Twenty thousand a year of this pin join a light dome lid to an ABS base. Measured from the hinge's middle, the base holds it in 3.1 mm bores from 7.2 to 11 mm and from 28.5 to 38 mm on both sides, and a spring of 3.3 mm inside diameter sits round it in the middle; the lid's knuckles between them, from 11.3 to 28.2 mm, have bores that widen outward from 3.15 to 3.45 mm, and must turn freely. Pushing the open lid against its stop loads the pin with about 90 N, shared by the two lid knuckles, and ethanol wipes reach it. It goes in from one side and must not creep out.

The lid's bores are narrowest at their inner ends, so the 45 N in each lid knuckle bears there, 11.3 mm from the middle. The outer bores alone, 17.2 mm away, would not do: the moment of 45 x 17.2 = 774 N mm makes 292 MPa in a 3 mm shank, over the 200 MPa or so at which soft 304 stainless yields. But the middle bores stand right beside the load. If they take all of it at half their length, 2.2 mm away, the moment is 45 x 2.2 = 99 N mm and the stress 37 MPa. They are short, yet the pin presses on their ABS with only 45 / (3 x 3.8) = 3.9 MPa, about a tenth of its strength. Ethanol does not touch the steel.

The shank is 75 mm long, so its far end stops 1 mm inside the last knuckle. Only the first 5 mm under the head grip: a knurl of 3.15 mm mean diameter bites into the 3.1 mm ABS bore, while the plain shank leaves the lid free. A head 4.5 mm across and 1 mm thick shows when the pin is home. The 0.5 mm chamfer at the point finds each knuckle in turn. Cold heading forms the head from wire without turning away stock, and the knurl is rolled.

The part in build123d (millimetres):

```python
"""Hinge pin."""

from build123d import *

pin_d, pin_length, pin_point, pin_head = 3, 75, 0.5, (4.5, 1)
knurl_d, knurl_length = 3.15, 5  # the knurl's mean diameter; its crests stand 0.25 over the bore
UP = (Align.CENTER, Align.CENTER, Align.MIN)
DOWN = (Align.CENTER, Align.CENTER, Align.MAX)

with BuildPart() as pin:
    Cylinder(pin_d / 2, pin_length, align=DOWN)
    Cylinder(knurl_d / 2, knurl_length, align=DOWN)
    Cylinder(pin_head[0] / 2, pin_head[1], align=UP)
    chamfer(pin.edges().filter_by(GeomType.CIRCLE).sort_by(Axis.Z)[0], pin_point)

result = pin.part
```
